Air from a 1.0 mm supersonic nozzle, about 55 L/min, has to draw in pad air in two steps: deep vacuum from the first, at least 75 kPa, and high flow from the second. The part that does this stands in a housing bore with seats of 6.8, 6.3 and 5.8 mm that begin 18.4, 37.6 and 52.6 mm above the base; it rests on a plug at 8 and carries the nozzle at 55, whose 4 mm spigot reaches down to about 50. The housing's openings lie at 41.5 to 52.5 (first suction), 28.5 to 37.5 (second suction) and 9.3 to 18.2 (exhaust), and must stay separate. The bore's mouth is an oval of 7.2 x 10.4, and the openings run through the housing along the oval's short axis. Drive pressure pushes down with 18.5 N. Annual quantity: 20,000.

Both stages are one tube, so their throats stay in line with each other. It is moulded in PBT-GF30 between two halves on core pins that meet in the first throat, which is then reamed to size.

The first throat is 2.1 mm, 4.4 times the nozzle's area; by calculation that gives about 86 kPa, still to be tested. It widens to 2.6 mm and blows into the second stage, whose throat is 3.2 mm, with 2.3 times the area for the extra air. That in turn widens to 4.8 mm at the bottom. Bores that only widen away from the throat let the pins pull out.

Windows about 3.5 to 3.9 mm wide cut across the tube at each suction level and at the exhaust, along the mould's pull. Ring grooves at 23 and 39.8 mm separate the levels.

An oval foot 1.2 mm thick fits the bore's mouth, so the windows cannot turn away from the housing's openings.

CAD program (OpenSCAD, mm):

```openscad
// Diffuser. Both stages in one tube, each a throat and a widening cone, with a suction window above it.
// By calculation, 54 L/min of air at 0.5 MPa gives -86 kPa in the first throat, of 4.4 times the nozzle's area.

$fn = 96;
eps = 0.01;

GROOVE_W = 1.4;
GLAND = 0.8;
PLUG_W = 7.2;
PLUG_H = 8;
FLANGE_H = 1.2;
JET_OVAL = [[PLUG_W, [[0, -1.6], [0, 1.6]]]];  // the bore's mouth, which keys the diffuser's foot so that the windows line up
NOZZLE_Z = 55;
NOZZLE_SPIGOT = 4;
STAGE_THROAT = 2.1;
JET_BORES = [6.8, 6.3, 5.8];
JET_SEALS = [23, 39.8];
WINDOWS = [[3.6, [[0, 50.4], [0, 51]]], [3.8, [[0, 32.6], [0, 33.6]]], [4, [[0, 11.5], [0, 14.5]]]];
WINDOW_TAPER = 1;

// The outline of round-ended passages, wider by grow on each side.
module tracks(ways, grow = 0) {
    for (way = ways)
        hull()
            for (p = way[1])
                translate(p) circle(d = way[0] + 2 * grow);
}

// Round-ended passages that rise from the XY plane and widen by taper degrees on each side.
module tapered_tracks(ways, height, taper, grow = 0) {
    for (way = ways) {
        r = way[0] / 2 + grow;
        hull()
            for (p = way[1])
                translate(p) cylinder(h = height, r1 = r, r2 = r + height * tan(taper));
    }
}

// The corners of an O-ring groove at z, on a land of radius r that runs in bore.
function groove(r, bore, z, gland = GLAND, width = GROOVE_W) =
    let (root = bore / 2 - gland, low = z - width / 2, high = z + width / 2)
    [[r, low], [root, low], [root, high], [r, high]];

throat = STAGE_THROAT / 2;
diffuser_bore = [
    [NOZZLE_SPIGOT / 2, NOZZLE_Z], [NOZZLE_SPIGOT / 2, 52], [1.5, 49], [throat, 47.5], [throat, 42], [1.3, 35],  // first stage
    [1.6, 32], [1.7, 21], [2.3, 15], [2.4, PLUG_H]  // second stage
];

lands = [for (bore = JET_BORES) bore / 2 - 0.08];
outside = [
    for (i = [0 : len(JET_SEALS) - 1])
        each concat(
            groove(lands[i], JET_BORES[i], JET_SEALS[i]),
            [[lands[i], JET_SEALS[i] + 2], [lands[i + 1], JET_SEALS[i] + 2]]
        )
];

difference() {
    union() {
        rotate_extrude()
            polygon(concat([[lands[0], PLUG_H]], outside, [[lands[2], NOZZLE_Z]], diffuser_bore));

        // oval foot
        translate([0, 0, PLUG_H])
            linear_extrude(FLANGE_H)
                difference() {
                    tracks(JET_OVAL, -0.08);
                    circle(3);
                }
    }

    // suction windows, widening outwards to both sides
    for (side = [0, 1])
        mirror([side, 0, 0])
            rotate([90, 0, 90])
                tapered_tracks(WINDOWS, lands[0] + eps, WINDOW_TAPER, -0.05);
}
```
